This is the case of a small worm gearbox that holds 0.045 l of oil. Distances run from the output axis, or from the wheel's middle plane.

- Worm axis 30 mm above the output axis, at right angles.
- Wheel 48.8 mm across, put in from the side. The 18 mm worm follows from the motor's end, 3.2 mm high, and is then lowered. It has a 23 mm collar, which ends up 28.5 to 30 mm out on the motor's side.
- A cover on each side at 17 mm: 50 mm spigot, 66 mm rim, four M4 screws on 57 mm at 45 degrees, reaching 8 mm in.
- Motor flange at 34 mm: 37 mm spigot, 4 mm long. Four M4 x 12 screws on 48 mm, at 32 and 96 degrees either side of the top, reach 6 mm into it.
- Rear worm bearing 32 x 10 mm, starting at 25.8 mm, thrust 1,060 N either way. Behind it come a 1 mm shim, a DIN 472 circlip and a 32 x 4 mm cap.
- Sheds about 40 W in still air.
- 40,000 a year.

At 40,000 a year, with a tunnel crossing a drum, I die-cast it in A380. The die parts at the wheel's middle plane. Slides form the tunnel from both ends and the five cooling fins from below.

- **Wheel room:** one 50 mm bore runs right through. It passes the wheel with 0.6 mm all round and lines up both covers. Four oil pockets reach out to 60 mm diameter between the screws, which leaves 3 mm of wall, or about 2.5 mm between the fins.
- **Tunnel:** the lifted worm's thread reaches 9 + 3.2 = 12.2 mm above the tunnel's axis, so the roof is vaulted higher than that. Its collar reaches 11.5 + 3.2 = 14.7 mm, so the tunnel flares toward the motor, to about 15.2 mm radius where the collar ends.
- **Rear boss:** 39 mm across with two flats at 37, so at least 2.5 mm of metal surrounds the bearing. A shoulder takes thrust one way and the circlip's groove the other.
- **Motor end:** the ears are 6 mm thick, so a 12 mm screw leaves 6 mm for the flange. A conical gusset carries the motor's weight into the tube.

The seats are machined after casting.

CAD program (FreeCAD, mm):

```python
"""Housing."""

import FreeCAD as App
import Part
from FreeCAD import Vector
from math import acos, cos, degrees, radians, sin, tan

CENTRES = 30
REAR_BEARING = (12, 32, 10, 18.4)
CAP_W = 4
SHIM_T = 1
BORE_CLIP = (33.7, 1.3, 1.2)
SCREW = 4
SCREW_L = 12
SCREW_PITCH = 0.7
CLEAR_D = 4.5
TAP_RUN_OUT = 1.1
END_PLAY = 0.03
STOCK, DRAFT, FILLET, BLEND, EDGE = 0.5, 2, 1, 0.6, 0.4
SLOPE, LEAD_IN = tan(radians(DRAFT)), EDGE / tan(radians(30))
NOSE = -34
NOSE_BACK = -28
BOSS_FRONT = 23
REAR = 42
CAP_SEAT = REAR - CAP_W  # the cap stops on the bore circlip
CLIP_AT = CAP_SEAT - BORE_CLIP[2] - END_PLAY
REAR_SEAT = CLIP_AT - SHIM_T - REAR_BEARING[2]
SIDE = 17
COVER_FACE = 21
DRUM_D, OPENING_D, RELIEF_D = 66, 50, 67.5
SUMP_D, SUMPS = 60, ((-27, 44), (63, 54), (163, 44), (243, 54))  # oil pockets between the screws: start and span in degrees
TUBE_W, TUBE_TOP_W, TUBE_TOP, TUBE_SIDE = 32, 19, 16.5, 8
BOSS_D, BOSS_FLATS, BOSS_BEVEL = 39, 37, 2.5
FIN_N, FIN_PITCH, FIN_T, FIN_L, FIN_DROP, FIN_TOP, FIN_ROOT_D, FIN_FLARE, FIN_DRAFT = 5, 5.5, 1.6, 51, 34, -2, 64.5, 14, 1.5
NOSE_D = 45
NOSE_BORE = 37
NOSE_DEPTH = 4.3
EAR_D = 11
SPOT_D = 8
GUSSET_D = 39
GUSSET_L = 8
TUNNEL_R = 9.5
TUNNEL_END = 13
CORES_MEET = 24
TUBE_WALL = 2.3
VAULT_DROP = 5.5
VAULT_DRAFT = 1.3
SCREW_CIRCLE = 57
CORNERS = (45, 135, 225, 315)  # either cover fits either side
EAR_CIRCLE, EARS = 48, (-96, -32, 32, 96)  # degrees from the top
SIDE_THREAD = SCREW_L - COVER_FACE + SIDE
DISC_D = 120
WALL = 3
SLIDE_SLOPE = tan(radians(1))


def polar(circle, angles):
    return [(circle / 2 * cos(radians(a)), circle / 2 * sin(radians(a))) for a in angles]


def placed(shape, place):
    return shape.transformed(place.toMatrix())


def corners(points):
    """Each corner of a closed polygon, with the directions of the sides before and after it."""
    ends = [Vector(p[0], p[1], 0) for p in points]
    return [(p, (p - ends[i - 1]).normalize(), (ends[i + 1 - len(ends)] - p).normalize()) for i, p in enumerate(ends)]


def inset(points, amount, radius=0):
    """The corners of an anticlockwise polygon with its sides moved in, each to be rounded by radius."""
    moved = [p + (v - u) * (amount / u.cross(v).z) for p, u, v in corners(points)]
    return [(p.x, p.y, radius) for p in moved]


def outline(points):
    """A closed wire in XY from (x, y) corners; a third number rounds that corner."""
    bends = []
    for point, (p, u, v) in zip(points, corners(points)):
        radius, half = point[2] if len(point) > 2 else 0, u.getAngle(v) / 2
        if radius:
            run = radius * tan(half)
            bends.append((p - u * run, p + (v - u).normalize() * (radius / cos(half) - radius), p + v * run))
        else:
            bends.append((p,))
    edges = []
    for i, bend in enumerate(bends):
        edges.append(Part.LineSegment(bends[i - 1][-1], bend[0]).toShape())
        if len(bend) > 1:
            edges.append(Part.Arc(*bend).toShape())
    return Part.Wire(edges)


def turned(*points):
    """A solid about Z from (radius, z) corners; a third number rounds that corner."""
    section = Part.Face(outline(points))
    section.rotate(Vector(0, 0, 0), Vector(1, 0, 0), 90)
    return section.revolve(Vector(0, 0, 0), Vector(0, 0, 1), 360)


def core(*points):
    """The same, filled to the axis."""
    return turned((0, points[0][1]), *points, (0, points[-1][1]))


def mirrored(half):
    return half + [(r, -z) for r, z in reversed(half)]


def tapped_hole(thread):
    """M4, blind and flat-bottomed, down from z = 0, for a screw that goes in so far."""
    drill, tapped = (SCREW - SCREW_PITCH) / 2, thread + TAP_RUN_OUT
    return core((SCREW / 2, 0), (SCREW / 2, -tapped), (drill, -tapped), (drill, -tapped - TAP_RUN_OUT))


def mouth(d, z, way):
    """The 30 degree lead-in of a bore that runs from z in the direction way."""
    return [(d / 2 + EDGE, z), (d / 2, z + way * LEAD_IN)]


WORM_AXIS = App.Placement(Vector(0, 0, CENTRES), App.Rotation(Vector(0, 0, 1), Vector(0, -1, 0), Vector(1, 0, 0), "ZXY"))
WHEEL_AXIS = App.Placement(Vector(0, 0, 0), App.Rotation(Vector(0, 0, 1), Vector(1, 0, 0), Vector(0, 1, 0), "ZXY"))
FLANGE_SIDE = App.Placement(Vector(0, 0, 0), App.Rotation(Vector(1, 0, 0), 90))
COVER_SIDE = App.Placement(Vector(0, 0, 0), App.Rotation(Vector(0, 0, 1), 180)) * FLANGE_SIDE
SIDES, SIDE_SCREWS = (FLANGE_SIDE, COVER_SIDE), polar(SCREW_CIRCLE, CORNERS)


def tube_section(drop):
    """The outside of the worm tube, down to drop below its axis."""
    half = [(TUBE_TOP, TUBE_TOP_W / 2), (TUBE_SIDE, TUBE_W / 2), (-drop, TUBE_W / 2)]
    return [(TUBE_TOP + SLIDE_SLOPE * TUBE_TOP_W / 2, 0), *mirrored(half)]


def tunnel_cores():
    """The rooms that the front and the rear slide leave in the worm tube."""
    floor, r, seat, vault = NOSE + NOSE_DEPTH - STOCK, NOSE_BORE / 2 - EDGE, REAR_BEARING[1] / 2 - EDGE, TUBE_TOP - WALL
    # metal stays under this room for the cover screws
    room, draw = tube_section(VAULT_DROP + TUBE_WALL)[1:], (CORES_MEET - floor) * tan(radians(VAULT_DRAFT))
    front = Part.makeLoft([outline(inset(room, TUBE_WALL, WALL)).translated(Vector(0, 0, floor)),
                           outline(inset(room, TUBE_WALL + draw, WALL - draw)).translated(Vector(0, 0, CORES_MEET))], True, True)
    front = front.fuse(core((r, NOSE - STOCK), (r - SLOPE * NOSE_DEPTH, floor, FILLET), (vault + 2.5, floor), (vault, NOSE_BACK + 3, FILLET),
                            (TUNNEL_R - 0.2, NOSE_BACK + 4), (TUNNEL_R - 1, CORES_MEET))).removeSplitter()
    rear = core((seat, REAR + STOCK), (seat - SLOPE * (REAR - REAR_SEAT), REAR_SEAT + STOCK, FILLET), (seat - 2.1, REAR_SEAT + STOCK),
                (seat - 3, CORES_MEET))
    return placed(front, WORM_AXIS), placed(rear, WORM_AXIS)


def fin_grooves():
    """The rooms that the bottom slide leaves between the cooling fins."""
    end, foot = NOSE - STOCK, (FIN_PITCH - FIN_T) / 2
    top = foot - (FIN_DROP + FIN_TOP) * tan(radians(FIN_DRAFT))
    section = [Vector(end, y, z) for y, z in ((-foot, -FIN_DROP), (foot, -FIN_DROP), (top, FIN_TOP), (-top, FIN_TOP), (-foot, -FIN_DROP))]
    groove = Part.Face(Part.makePolygon(section)).extrude(Vector(-2 * end, 0, 0))
    groove = groove.cut(placed(core((FIN_ROOT_D / 2, -SIDE), (FIN_ROOT_D / 2, SIDE)), WHEEL_AXIS)).removeSplitter()
    # the long edges at the root and at the top, not those across the groove
    edges = [e for e in groove.Edges if e.BoundBox.ZMin > 1 - FIN_DROP and e.BoundBox.XLength > 1]
    groove = groove.makeFillet(BLEND, edges)
    return [groove.translated(Vector(0, (i - (FIN_N - 2) / 2) * FIN_PITCH, 0)) for i in range(FIN_N - 1)]


def wheel_room(opening, draw):
    """The section through the drum's hollow, drawn in by the draft: oil pockets, and between them four lands that centre the covers."""
    def at(r, angle):
        return Vector(r * cos(radians(angle)), r * sin(radians(angle)), 0)

    middle, land, pocket = opening / 2, opening / 2 - draw, (SUMP_D - opening) / 2 - draw
    outer = middle + pocket
    reach = degrees(acos((middle ** 2 + land ** 2 - pocket ** 2) / (2 * middle * land)))  # of a pocket's round end along the land
    edges = []
    for i, (start, span) in enumerate(SUMPS):
        end = start + span
        gap = (SUMPS[i + 1 - len(SUMPS)][0] - end) % 360
        edges += [
            Part.Arc(at(land, start - reach), at(middle, start) + at(pocket, start - 45), at(outer, start)).toShape(),
            Part.Arc(at(outer, start), at(outer, start + span / 2), at(outer, end)).toShape(),
            Part.Arc(at(outer, end), at(middle, end) + at(pocket, end + 45), at(land, end + reach)).toShape(),
            Part.Arc(at(land, end + reach), at(land, end + gap / 2), at(land, end + gap - reach)).toShape(),
        ]
    return Part.Wire(edges)


def cast_housing():
    """The housing as it leaves the die, parted at y = 0, about the output axis."""
    side, fins, flare = SIDE + STOCK, (FIN_N - 1) * FIN_PITCH + FIN_T, tan(radians(FIN_FLARE))
    # drum, with cooling fins under it
    part = placed(core((DRUM_D / 2, -side), (DRUM_D / 2 + SLOPE * side, 0), (DRUM_D / 2, side)), WHEEL_AXIS)
    rise = FIN_DROP - DRUM_D / 2 * sin(radians(FIN_FLARE))
    section = [(s * (FIN_L / 2 + h * flare), h - FIN_DROP) for s, h in ((-1, 0), (1, 0), (1, rise), (-1, rise))]
    end = outline(inset(section, fins / 2 * tan(radians(1))))
    block = Part.makeLoft([end.translated(Vector(0, 0, -fins / 2)), outline(section), end.translated(Vector(0, 0, fins / 2))], True, True)
    part = part.fuse(placed(block, FLANGE_SIDE)).removeSplitter()
    part = part.cut(fin_grooves())
    # worm tube, rear boss with two flats, and the nose with four ears
    tube = Part.Face(outline(tube_section(CENTRES / 2))).extrude(Vector(0, 0, BOSS_FRONT + BOSS_BEVEL - NOSE_BACK + 1))
    tube = tube.translated(Vector(0, 0, NOSE_BACK - 1))
    boss = core((TUBE_W / 2 - 1, BOSS_FRONT - STOCK), (BOSS_D / 2, BOSS_FRONT + BOSS_BEVEL), (BOSS_D / 2, REAR + STOCK))
    boss = boss.common(Part.makeBox(2 * BOSS_D, BOSS_FLATS, 4 * REAR, Vector(-BOSS_D, -BOSS_FLATS / 2, -2 * REAR)))
    gusset = GUSSET_D / 2  # carries the motor's weight into the tube
    gusset = core((gusset, NOSE_BACK - 1), (gusset, NOSE_BACK + 2), (TUBE_W / 2 - 1, NOSE_BACK + GUSSET_L))
    ears = polar(EAR_CIRCLE, EARS)
    ears = [*ears[:2], (ears[2][0] + SLOPE * ears[2][1], 0), *ears[2:]]
    nose = Part.Face(outline(inset(ears, -EAR_D / 2, EAR_D / 2))).extrude(Vector(0, 0, EAR_D))
    nose = nose.fuse(Part.makeCylinder(NOSE_D / 2, EAR_D)).removeSplitter().translated(Vector(0, 0, NOSE - STOCK))
    back = outline([(NOSE - 1, -DRUM_D / 2), (NOSE_BACK, -DRUM_D / 2), (NOSE_BACK + SLOPE * DRUM_D / 2, 0), (NOSE_BACK, DRUM_D / 2), (NOSE - 1, DRUM_D / 2)])
    nose = placed(nose, WORM_AXIS).common(Part.Face(back).extrude(Vector(0, 0, DISC_D)))
    for piece in (placed(tube, WORM_AXIS), placed(boss, WORM_AXIS), placed(gusset, WORM_AXIS), nose):
        part = part.fuse(piece).removeSplitter()
    # wheel room, the reliefs round both covers, and the worm tunnel
    opening, relief = OPENING_D - 2 * EDGE, RELIEF_D / 2 - EDGE
    room = Part.makeLoft([wheel_room(opening, 0).translated(Vector(0, 0, side)), wheel_room(opening, SLOPE * side)], True, True)
    for place in SIDES:
        part = part.cut(placed(room, place))
        part = part.cut(placed(core((relief, side), (relief + SLOPE * side, 2 * side)), place))
    for slide in tunnel_cores():
        part = part.cut(slide)
    return part.removeSplitter()


seat, groove = REAR_BEARING[1] / 2, BORE_CLIP[0] / 2
part = cast_housing()
for place in SIDES:
    part = part.cut(placed(core((RELIEF_D / 2, DRUM_D), (RELIEF_D / 2, SIDE), (OPENING_D / 2, SIDE), (OPENING_D / 2, 0)), place))
    part = part.cut([placed(tapped_hole(SIDE_THREAD).translated(Vector(x, y, SIDE)), place) for x, y in SIDE_SCREWS])
# seat for the motor flange and room round the worm; seat for the rear bearing, its circlip and the cap
part = part.cut(placed(core((DRUM_D, NOSE - 1), (DRUM_D, NOSE), *mouth(NOSE_BORE, NOSE, 1), (NOSE_BORE / 2, NOSE + NOSE_DEPTH),
                            (TUNNEL_R, NOSE + NOSE_DEPTH), (TUNNEL_R, TUNNEL_END)), WORM_AXIS))
part = part.cut(placed(core((BOSS_D, REAR + 1), (BOSS_D, REAR), *mouth(2 * seat, REAR, -1), (seat, CAP_SEAT), (groove, CAP_SEAT),
                            (groove, CAP_SEAT - BORE_CLIP[1]), (seat, CAP_SEAT - BORE_CLIP[1]), (seat, REAR_SEAT)), WORM_AXIS))
ear_hole = core((SPOT_D / 2, 0), (SPOT_D / 2, -2), (CLEAR_D / 2, -2), (CLEAR_D / 2, -SCREW_L))
part = part.cut([placed(ear_hole.translated(Vector(x, y, NOSE_BACK + 2)), WORM_AXIS) for x, y in polar(EAR_CIRCLE, EARS)])

result = part.removeSplitter()
Part.show(result)
```
